- Fills the gap between a ring gear and its hub in a robot's wrist. The gear's lip must also clamp the inner ring of a bearing, whose width varies.
- Hub: flange 99.5 mm across with an 80 mm spigot standing 2.5 mm above it. The bearing's bore round it is 100 mm.
- Gap between hub flange and gear: 0.5 mm nominal, measured on each robot after the gear's backlash is set.
- The joint is held by seventeen M4 screws on an 88 mm circle, 20 degrees apart. The eighteenth place has a 5 mm pin on an 89.5 mm circle.
- Clamping force 102 kN. The joint passes 300 N m at peak by friction and must not settle.
- Grease.
- One fitted a robot, 300 a year.

No fixed thickness can be right, because bearing width and gear setting differ on every robot. The part is therefore a set in steps of 0.02 mm, all cut by one laser program from precision strip. The fitter takes the one that is 0.02 to 0.04 mm thinner than the measured gap. The screws then close that last trace and squeeze the bearing's inner ring under the gear's lip.

The shim covers the whole joint face, 80.4 to 99.5 mm, which slips over the spigot and stays inside the bearing. Holes are 4.5 mm for the screws and 5.5 mm for the pin, so the shim never locates anything. What is left is 2400 mm², and 102 kN presses it with 42 MPa.

Hard 301 strip is flat, even in thickness and doesn't settle at that pressure. The cut edges are brushed, since one burr would falsify the measured thickness.

CAD program (CadQuery, mm):

```python
"""J5 hub shim."""

import cadquery as cq

SHIM = 0.5  # nominal; each shim is chosen by measure at assembly, in steps of 0.02
CLEARANCE = {3: 3.4, 4: 4.5, 5: 5.5, 6: 6.6, 8: 9, 10: 11, 12: 13.5, 16: 18}  # ISO 273

J5_BEARING = (100, 140, 16)
J5_CIRCLE = 88
J5_HUB_SHIM = (80.4, J5_BEARING[0] - 0.5)
J5_CLOCK = 175  # the dowel takes the one place that another gear's pinion covers, so that a driver reaches every screw

bore, outside = J5_HUB_SHIM
step = 360 / 18

result = (
    cq.Workplane("XY")
    .circle(outside / 2)
    .circle(bore / 2)
    .extrude(SHIM)
    .polarArray(J5_CIRCLE / 2, J5_CLOCK + step, step, 17, fill=False)
    .circle(CLEARANCE[4] / 2)
    .cutThruAll()
    .polarArray(89.5 / 2, J5_CLOCK, 360, 1)
    .circle(CLEARANCE[5] / 2)
    .cutThruAll()
)
```
